In each arm of a toy drone a motor lies flat and turns an upright rotor shaft. This gear sits on the shaft and turns the drive through 90° while slowing it 4.75 to 1.

Heights in mm from the arm's top face, on the rotor axis:

- Pinion: 8 teeth, module 0.4, 20°, tip diameter 4.1. Its axis is at -5, and its teeth span radius 6.1 to 8.5.
- Shaft: 1.5 across down to a shoulder at -5, then 1.2 and knurled to 1.3 over the crests.
- The gear goes on from below and is pushed up until the end float is right; the shoulder must not stop it first.
- Thrust washer above: underside at -1.36. It takes the rotor's lift, 0.42 N.
- Room: radius 8.5, nothing below -8.8.
- Torque 5 mN m at most, speed up to 7,350 rpm, no regular oiling.
- 800,000 a year.

The ratio asks for 8 × 4.75 = 38 teeth, which at module 0.4 puts the pitch radius at 7.6 mm. The tooth force is 5 / 7.6 = 0.66 N, light enough for moulded PA6 running dry.

The teeth occupy radius 7.2 to 8.0 only. On a face gear the flanks lean more toward the rim, so each tooth is thicker at its root there. Tips at -6.4 reach 0.65 past the pinion's tip circle, and the roots at -7.27 leave it 0.22 clear.

A hub 3.6 across rises to the washer and carries the lift. Its bore is 1.14 over the lowest 3.4 mm, where it grips the knurl. Above that it opens to 1.5 for the thicker shaft. The counterbore's foot lies 0.2 below the shaft's shoulder, so the gear can still move up when the float is set. A cone there leads the knurl in.

The disc is 1 mm thick and has four 3 mm holes.

CAD program (build123d, mm):

```python
"""Crown gear. Face gear: the flanks lean further toward the rim, as the pinion generates them."""

import math
from build123d import *

DRAFT = 1
POD_BOSS = (-0.9, 1.5)
CROWN_TEETH = 38
SHAFT_D = 1.5
SHAFT_END_D = 1.2
UPPER_BUSH = (SHAFT_D, 3, 2.5, 4, 0.9)
WASHER_THICK = 0.3
END_FLOAT = 0.12
CROWN_TIP, CROWN_ROOT, CROWN_BOTTOM, CROWN_HUB_D, CROWN_HUB = -6.4, -7.27, -8.3, 3.6, (-8.6, POD_BOSS[1] - UPPER_BUSH[2] - WASHER_THICK - END_FLOAT / 2)
CROWN_HOLES = (4.4, 3)  # place and diameter
CROWN_FLANKS = ((7.2, 0.33, 0.18), (8, 0.55, 0.16))  # radius, half thickness at the root and at the tip; the rim leaves room for the gate's scar
SHAFT_STEP, STEP_RELIEF = -5, 0.2  # the shaft's shoulder, and the room under it that lets the gear move up until the end float is right
KNURL_PRESS = 0.06


def tan(angle):
    return math.tan(math.radians(angle))


def post(at, z0, z1, d, draft=DRAFT / 2):
    """A round boss or hole, d across at z0 and narrowing toward z1."""
    plane, height = Plane((*at, z0), z_dir=(0, 0, z1 - z0)), abs(z1 - z0)
    return Solid.make_cone(d / 2, d / 2 - height * tan(draft), height, plane) if draft else Solid.make_cylinder(d / 2, height, plane)


with BuildPart() as gear:
    add(post((0, 0), CROWN_BOTTOM, CROWN_ROOT, 2 * CROWN_FLANKS[1][0] + 0.06, 0))
    add([post((0, 0), CROWN_ROOT - 0.5, z, CROWN_HUB_D) for z in CROWN_HUB])
    tooth = Solid.make_loft([Wire.make_polygon([(r, -root, CROWN_ROOT), (r, root, CROWN_ROOT), (r, tip, CROWN_TIP), (r, -tip, CROWN_TIP)]) for r, root, tip in CROWN_FLANKS], ruled=True)
    with PolarLocations(0, CROWN_TEETH):
        add(tooth)
    # The cone at the foot of the counterbore leads the knurl in, and stays clear of the shaft's shoulder
    foot = SHAFT_STEP - STEP_RELIEF
    mouth = foot + (SHAFT_D - SHAFT_END_D) / 2
    add([post((0, 0), *CROWN_HUB, SHAFT_END_D - KNURL_PRESS, 0), post((0, 0), mouth, foot - 0.1, SHAFT_D, 45), post((0, 0), mouth, CROWN_HUB[1], SHAFT_D, 0)], mode=Mode.SUBTRACT)
    with Locations((0, 0, CROWN_ROOT)), PolarLocations(CROWN_HOLES[0], 4):
        Hole(CROWN_HOLES[1] / 2)

result = gear.part
```
